- Sets a camera gimbal's mounting plate below the hinge of a drone's arm, and leads its cables through.
- Datum: the gimbal's upright axis where it meets the hinge's flat underside; x outward along the arm, z up.
- Hinge: two M3 threads at (12.5, -12) and (12.5, -30), and an 8 mm cable hole on the axis.
- A hinge pin's end at (23, -27) hangs down to z = -7.1, with a washer 9 mm across; the mounting plate passes beneath it.
- Mounting plate: 2 mm thick, 11 mm hole on the axis, clamped by the same two screws.
- Cable plugs 7 mm across must pass.
- Hanging load about 0.4 kg; three times that on landing.
- Outdoors. 150 a year.

The pin's end sets the height. It hangs 7.1 mm down, so a thickness of 8.5 mm carries the plate past it with 1.4 mm to spare.

Both screws lie to one side of the axis, so the plan reaches from the cable hole to beyond the far screw. It ends at x = 17, which is 1.5 mm short of the pin's washer, and leaves out the corner that holds no screw.

A boss 10.6 mm across runs 2 mm down into the plate's 11 mm hole. It centres the plate and keeps the cables off its cut edge. The bore is 8 mm throughout, in line with the hinge's hole, so the 7 mm plugs pass one after another. The screw holes are 3.4 mm.

The load is only about 12 N on landing, but it hangs 12.5 mm inward of the screws, which stand 4.5 mm from the spacer's outer edge. Prying over that edge, it pulls on them with 12 x 17 / 4.5 = 45 N together. One M3 screw bears over 1000 N, so the two carry it; the nylon between is merely clamped. PA12 printed from powder is strong enough, light, and needs no tool for 150 pieces.

The part in build123d (millimetres):

```python
"""Gimbal spacer. In the hinge's directions, about the yaw axis"""

from build123d import *

ADD = Mode.ADD
CUT = Mode.SUBTRACT
HINGE_AT = 311
PLATE_T = 2
GIMBAL_AT = 288
GIMBAL_SPACER = 8.5
GIMBAL_SCREWS = [(-10.5, 12), (-10.5, 30)]
LEAD_BUSH_HOLE = 8


def outline(*corners):
    """A sketch through corners (x, y), or (x, y, radius)."""
    with BuildSketch() as sketch:
        Polygon(*[c[:2] for c in corners], align=None)
        for x, y, radius in [c for c in corners if len(c) == 3]:
            fillet(sketch.vertices().sort_by_distance((x, y, 0))[0], radius)
    return sketch.sketch


def prism(sketch, start, end, plane=Plane.XY, mode=ADD):
    extrude(plane.offset(start) * sketch, end - start, dir=plane.z_dir, mode=mode)


def rounds(d, centres, start, end, plane=Plane.XY, mode=ADD):
    """Cylinders at centres of a plane, from start to end along its normal."""
    with BuildSketch() as sketch:
        with Locations(*centres):
            Circle(d / 2)
    prism(sketch.sketch, start, end, plane, mode)


def holes(d, centres, start, end, plane=Plane.XY):
    rounds(d, centres, start, end, plane, CUT)


O = [(0, 0)]

screws = [(HINGE_AT + x - GIMBAL_AT, -y) for x, y in GIMBAL_SCREWS]
with BuildPart() as spacer:
    prism(outline((-9, 9, 4), (17, 9, 4), (17, -35, 4), (7, -35, 4), (-9, -10, 4)), -GIMBAL_SPACER, 0)
    holes(3.4, screws, -GIMBAL_SPACER, 0)
    rounds(10.6, O, -GIMBAL_SPACER - PLATE_T, -GIMBAL_SPACER)
    holes(LEAD_BUSH_HOLE, O, -GIMBAL_SPACER - PLATE_T, 0)

result = spacer.part
```
